Four parallel rods hang down inside a tyre gripper. This part ties their free ends together and carries the fixed pivots of six links that push the gripping arms outward. A hundred grippers are made a year.

- Datum: the gripper's axis. The rods are 20 mm across, on a 68 mm circle at 0, 90, 180 and 270°. Their flat ends rest on the part's top and are tapped M10, 20 mm deep.
- The six pivots lie 64 mm from the axis, at 15° and every 60° from there, halfway up the part and square to the radius.
- Each link ends in a fork with a 10.4 mm gap and a rounded end of 8 mm radius. It swings between 30° and 56° from the axis.
- Pivot pins are 8 mm, in plain bushes 10 mm outside and 10 mm long.
- Up to 500 N a link.
- Low mass helps; dry rubber dust.

Six forked links need six thin ears, and four rods need a stiff disc. Both come out of one 20 mm aluminium plate, 6061-T6, milled and then black anodised. The pivots are drilled and reamed in a jig, which keeps all six at the same radius, so that the arms open evenly.

The disc has a radius of 50 mm. That leaves 6 mm to the links' rounded ends and holds a 20 mm washer under each rod screw. The rods are fixed through four plain 11 mm holes.

Each ear is 10 mm wide, which gives 0.2 mm of play on either side in the fork, and reaches 9 mm beyond its pivot. A 10 mm reamed hole takes the bush. At 500 N the pin presses on it with 500 / (8 × 10) = 6 MPa.

There is also a 22 mm hole in the middle.

The part in build123d (millimetres):

```python
"""End hub."""

import math
from typing import NamedTuple
from build123d import *

X, Y, Z = Vector(1, 0, 0), Vector(0, 1, 0), Vector(0, 0, 1)
PITCH = {3: 0.5, 4: 0.7, 5: 0.8, 6: 1, 8: 1.25, 10: 1.5, 12: 1.75, 16: 2, 20: 2.5}


class Holes(NamedTuple):
    """Like holes, with their mouths at `at` on a face that looks along `way`."""
    at: list
    way: Vector
    d: float
    depth: float
    kind: str = "drill"  # drill, tap, ream, or flat for a counterbore
    through: bool = True
    fine: float = 0  # pitch of a fine thread
    runout: float = 2  # drilled beyond a blind reamed hole

    @property
    def pitch(self):
        return self.fine or PITCH[self.d]

    @property
    def pilot(self):
        return round(self.d - self.pitch + 0.01, 1) if self.kind == "tap" else self.d - 0.3 * (self.kind == "ream")

    @property
    def pilot_depth(self):
        return self.depth + (0 if self.through else 3 * self.pitch if self.kind == "tap" else self.runout * (self.kind == "ream"))


class Seat(NamedTuple):
    """A round machined face or bore: its floor lies at `at`, it rises `up` along `way`, and the casting has a hole of `cored` there."""
    name: str
    at: tuple
    way: Vector
    d: float
    up: float
    cored: float = 0
    mouth: float = 0  # height of a fitting bore's chamfered mouth over the floor


class Flat(NamedTuple):
    """A machined face with a rectangular outline and corners of radius r."""
    name: str
    at: tuple
    way: Vector
    size: tuple
    up: float
    r: float = 32


def sin(degrees):
    return math.sin(math.radians(degrees))


def cos(degrees):
    return math.cos(math.radians(degrees))


def face_at(at, way):
    return Plane(at, x_dir=Y if abs(way.X) > 0.99 else X - way * way.X, z_dir=way)


def spaced(count, first=None):
    return [(180 / count if first is None else first) + 360 * k / count for k in range(count)]


def ring_of(at, way, circle, angles):
    angles = spaced(angles) if isinstance(angles, int) else angles
    return [face_at(at, way).from_local_coords((circle / 2 * cos(a), circle / 2 * sin(a), 0)) for a in angles]


LEAD_IN = 0.8
SLAT_ANGLES = spaced(6, 15)
ROD_ANGLES = spaced(4, 0)
ROD_CIRCLE = 68
HUB_R = 50
HUB_T = 20
PIVOT_R = 64
LUG = 10
BUSH_D = 10
HUB_PIVOTS = [Holes([Vector(PIVOT_R, LUG / 2, 0).rotate(Axis.Z, a)], Y.rotate(Axis.Z, a), BUSH_D, LUG, "ream") for a in SLAT_ANGLES]


def rod_holes(top, d, kind):
    return Holes(ring_of((0, 0, top), Z, ROD_CIRCLE, ROD_ANGLES), Z, d, HUB_T, kind)


END_HUB_CUTS = [rod_holes(HUB_T / 2, 11, "drill"), Holes([(0, 0, HUB_T / 2)], Z, 22, HUB_T)]


def corners(points):
    """For each corner (x, y) or (x, y, radius) of an outline: the point, or the start, middle and end of its arc."""
    out = []
    for before, here, after in zip(points[-1:] + points[:-1], points, points[1:] + points[:1]):
        p = Vector(*here[:2])
        if len(here) == 2:
            out.append([p])
            continue
        a, b = (Vector(*before[:2]) - p).normalized(), (Vector(*after[:2]) - p).normalized()
        half = math.acos(a.dot(b)) / 2
        run = here[2] / math.tan(half)
        out.append([p + a * run, p + (a + b).normalized() * here[2] * (1 / math.sin(half) - 1), p + b * run])
    return out


def outline(points):
    spans, sides = corners(points), []
    for here, after in zip(spans, spans[1:] + spans[:1]):
        if len(here) == 3:
            sides.append(Edge.make_three_point_arc(*here))
        if (after[0] - here[-1]).length > 1e-6:
            sides.append(Edge.make_line(here[-1], after[0]))
    return Face(Wire(sides)) if Face(Wire(sides)).normal_at().Z > 0 else outline(points[::-1])


def oblong(x0, x1, y0, y1, r):
    return [(x0, y0, r), (x1, y0, r), (x1, y1, r), (x0, y1, r)]


def turned_by(points, angle):
    return [(x * cos(angle) - y * sin(angle), x * sin(angle) + y * cos(angle), *r) for x, y, *r in points]


def round_end(x, r, first, last):
    """Corners that together give the arc of radius r about (x, 0) from one angle to another."""
    half = (last - first) / 4
    return [(x + r / cos(half) * cos(first + k * half), r / cos(half) * sin(first + k * half), r) for k in (1, 3)]


def pad(points, plane, start, end, draft=0.0, mode=Mode.ADD):
    """Extrudes an outline between two heights over a plane; it narrows by `draft` on its way."""
    sketch = plane.offset(start) * outline(points)
    extrude(sketch if end > start else -sketch, abs(end - start), taper=draft, mode=mode)


def spin(points, at=(0, 0, 0), way=Z, mode=Mode.ADD):
    """Revolves an outline of (radius, height) about the axis through `at`."""
    plane = face_at(at, way)
    section = Plane(at, x_dir=plane.x_dir, z_dir=-plane.y_dir) * outline(points)
    revolve(section, Axis(at, way), mode=mode)


def machine(cuts):
    for cut in cuts.values() if isinstance(cuts, dict) else cuts:
        if isinstance(cut, Flat):
            w, h = cut.size
            pad(oblong(-w / 2, w / 2, -h / 2, h / 2, cut.r), face_at(cut.at, cut.way), 0, cut.up + 1, mode=Mode.SUBTRACT)
        elif isinstance(cut, Seat):
            r, top = cut.d / 2, cut.up + 1
            wall = [(r, cut.mouth - LEAD_IN), (r + LEAD_IN, cut.mouth), (r + LEAD_IN, top)] if cut.mouth else [(r, top)]
            spin([(0, 0), (r, 0), *wall, (0, top)], cut.at, cut.way, Mode.SUBTRACT)
        else:
            r, core = cut.d / 2, cut.pilot / 2
            if cut.kind == "flat" or cut.through:
                floor = [(0, -cut.depth - 0.5 * (cut.kind != "flat")), (r, -cut.depth - 0.5 * (cut.kind != "flat"))]
            else:
                floor = [(0, -cut.pilot_depth - core * math.tan(math.radians(31))), (core, -cut.pilot_depth), (core, -cut.depth), (r, -cut.depth)]
            hole = Solid.revolve(Plane.XZ * outline([*floor, (r, 0.5), (0, 0.5)]), 360, Axis.Z)
            add([face_at(p, cut.way).location * hole for p in cut.at], mode=Mode.SUBTRACT)


def star(radius, half, tips, root, corner):
    """A disc with straight arms, of half width `half`; tips are (angle, reach), `root` the radius where they leave the disc."""
    leave = math.degrees(math.asin((half + root) / (radius + root)))
    foot, points = (radius - half * sin(leave)) / cos(leave), []
    for (angle, reach), (after, _) in zip(tips, tips[1:] + [(tips[0][0] + 360, 0)]):
        points += turned_by([(foot, -half, root), (reach, -half, corner), (reach, half, corner), (foot, half, root)], angle) + round_end(0, radius, angle + leave, after - leave)
    return points


HUB_OUTLINE = star(HUB_R, LUG / 2, [(a, PIVOT_R + 9) for a in SLAT_ANGLES], 4.5, 1)
cuts = END_HUB_CUTS

with BuildPart() as hub:
    pad(HUB_OUTLINE, Plane.XY, -HUB_T / 2, HUB_T / 2)
    machine(cuts + HUB_PIVOTS)

result = hub.part
```
